This piece hangs a lift motor on a 20 mm wide, 40 mm high beam so that its pinion climbs a fixed rack; 5 are made a year. With the beam's lower front edge as datum, level with the pinion sideways, the motor's axis runs front to back 5 mm below, the rack's front face is 73 mm behind, and a cable tray passes 25 mm above; the beam's underside has a groove for M4 nuts 10 mm back. The motor is 42 mm square and 38 mm long with a 22 mm pilot, four M3 threads on a 31 mm square and leads leaving on one flank by a grommet that stands 2 mm out; its pinion has a 12 mm hub, with 27 mm teeth from 8 mm behind the motor's face, and is already fitted, pushes with up to 36 N, and must be adjustable sideways for mesh, while the motor is powered for under a minute at a time.

The motor must sit behind the beam yet hang from its underside, so the housing is a box with a lip. I print it in PETG on its floor; short running times should keep the motor cool enough, which a test must confirm.

The box is 62 mm wide and ends 71 mm back, 2 mm short of the rack. Its top is level with the motor's, 16 mm up. The room inside is 40.5 mm long, so the motor can be lowered slightly forward and then moved back into its 32 mm bore. A 13 mm slot above the bore lets the pinion's hub come down. A window in one flank passes the leads. It is open to the top over its full 22.4 mm width, since under a closed one only 0.5 mm would be free for them on the motor's way down, between their grommet and the flank.

Three screws go up through the 8 mm lip into the groove, and loosened they let the housing slide to set the mesh. Ribs between them carry the bending: 36 N x 68 mm on 36.8 mm of rib, about 21 mm deep, gives 0.9 MPa. Beside the open window the other flank, 7.5 mm thick and 42.5 mm high, would bear 36 N x 49 mm alone at 0.8 MPa.

CAD program (CadQuery, mm):

```python
"""Lift housing. Its origin is on the beam's lower front edge, level with the pinion in y."""

import cadquery as cq

CLEAR = {2.5: 2.9, 3: 3.4, 4: 4.5, 5: 5.5, 6: 6.6}
SUNK_HEAD = 2.24  # ISO 10642 head over thread diameter
BAR = 20
PINION_Z = -5
NEMA17 = (42, 38, 31)
HOUSING_WIDTH, HOUSING_TOP, HOUSING_BOTTOM = 62, 16, -33.6
HOUSING_DEPTH = 71
HOUSING_LIP, HOUSING_BACK = 8, 4.5
HOUSING_ROOM = (40.5, 47)
HOUSING_WINDOW, HOUSING_WINDOW_X = 22.4, 40
HOUSING_BORE, HOUSING_SLOT = 32, 13
HOUSING_SINK = 0.5  # countersinks for the motor
RIB_GAPS, RIB_GAP = (-17.5, 0, 17.5), 8.4


room_end, floor = HOUSING_DEPTH - HOUSING_BACK, PINION_Z - NEMA17[0] / 2 - 0.5
housing = (
    cq.Workplane("XZ")
    .polyline([(0, 0), (0, -HOUSING_LIP), (BAR, HOUSING_BOTTOM), (HOUSING_DEPTH, HOUSING_BOTTOM), (HOUSING_DEPTH, HOUSING_TOP),
               (BAR, HOUSING_TOP), (BAR, 0)])
    .close()
    .extrude(HOUSING_WIDTH / 2, both=True)
)
housing = housing.cut(
    cq.Workplane("XY", origin=(room_end - HOUSING_ROOM[0], 0, floor))
    .box(*HOUSING_ROOM, HOUSING_TOP - floor, centered=(False, True, False))
)

# Gaps between the ribs, for the screws into the beam
rib_points = [(BAR / 2, y) for y in RIB_GAPS]
housing = housing.cut(
    cq.Workplane("XY", origin=(0, 0, -HOUSING_LIP))
    .pushPoints(rib_points)
    .rect(BAR, RIB_GAP)
    .extrude(HOUSING_BOTTOM)
)
housing = (
    housing.copyWorkplane(cq.Workplane("XY"))
    .pushPoints(rib_points)
    .hole(CLEAR[4], HOUSING_LIP)
)

# Window for the motor's leads, open to the top so that they come down with the motor
window_bottom = PINION_Z - HOUSING_WINDOW / 2
housing = housing.cut(
    cq.Workplane("XZ", origin=(HOUSING_WINDOW_X, 0, window_bottom))
    .rect(HOUSING_WINDOW, HOUSING_TOP - window_bottom, centered=(True, False))
    .extrude(HOUSING_WIDTH)
)

# NEMA 17 face
motor_face = cq.Workplane("YZ", origin=(room_end, 0, PINION_Z))
housing = housing.cut(motor_face.circle(HOUSING_BORE / 2).extrude(HOUSING_BACK))
housing = housing.cut(
    motor_face.rect(HOUSING_SLOT, NEMA17[0], centered=(True, False)).extrude(HOUSING_BACK, combine=False)
)
housing = (
    housing.copyWorkplane(cq.Workplane("YZ", origin=(HOUSING_DEPTH, 0, PINION_Z)))
    .rect(NEMA17[2], NEMA17[2], forConstruction=True)
    .vertices()
    .cskHole(CLEAR[3], SUNK_HEAD * 3 + 2 * HOUSING_SINK, 90, depth=HOUSING_BACK)
)

result = housing
```
